In the shoulder and elbow drives of a humanoid robot, a disc between the output flange and the strain wave gear's cup has to clamp the inner ring of the output bearing; with eight drives in a robot, that makes 400 a year. The ring has a 25 mm bore and is 30.1 mm across, and the output's journal ends 0.15 mm short of its face. About the drive's axis, six M4 screws on a 19 mm circle (first at 30°) pull the cup's boss, 27.2 mm across and 3.6 mm thick with an 11 mm bore, toward the output, and two 3 mm pins on the same circle at 0° and 180° stand 6 mm past the ring's face to carry up to 65 N m into the cup. A 10.98 mm pilot on the output passes through the disc and centres the cup.

The disc must reach the bearing's inner ring without touching anything that stands still. At 29 mm across it overlaps the ring by 2 mm all round and stays inside its 30.1 mm edge. Because the journal ends 0.15 mm short, the screws press the disc onto the ring and not onto the journal.

The screws pull at 19 mm and the ring resists beyond 25, so the disc is bent. Steel is about three times as stiff as aluminium, and stainless 304 needs no coating.

Thickness is set by the pins: 2.5 mm leaves 3.5 mm of each pin in the 3.6 mm boss. The pin holes are 3.2 mm, so the pins' share of the torque passes by the disc and doesn't load it. The screw holes are 4.2 mm and the centre is 11.3 mm.

It is a flat blank, so it is cut by laser, and the holes are drilled in a jig.

CAD program (FreeCAD, mm):

```python
"""Arm drive clamp disc."""

import math
import FreeCAD as App
import Part
from FreeCAD import Vector

TORQUE_PIN_HOLE = 3.2

# Strain wave cup
boss = (27.2, 11, 3.6)  # diameter, bore, thickness
screws = (4, 19, 6)  # thread, circle, count

# Arm drive
bearing = (25, 41, 8)  # crossed rollers: bore, outside, width
thick = 2.5  # thickness of the clamp disc


def polar(radius, angle):
    return Vector(radius * math.cos(math.radians(angle)), radius * math.sin(math.radians(angle)), 0)


def bolt_circle(pattern, half_step=True):
    """The places of a pattern (thread, circle, count); none lies toward +x unless half_step is off."""
    _, circle, count = pattern
    return [polar(circle / 2, 360 / count * (k + 0.5 * half_step)) for k in range(count)]


def holes(places, diameter):
    return [Part.makeCylinder(diameter / 2, thick + 2, p - Vector(0, 0, 1)) for p in places]


def cup_pins():
    """Two torque pins between the screws of the cup's boss."""
    return bolt_circle((0, screws[1], 2), half_step=False)


part = Part.makeCylinder((bearing[0] + 4) / 2, thick)
part = part.cut(
    holes([Vector(0, 0, 0)], boss[1] + 0.3)
    + holes(bolt_circle(screws), screws[0] + 0.2)
    + holes(cup_pins(), TORQUE_PIN_HOLE)
)

result = part
Part.show(result)
```
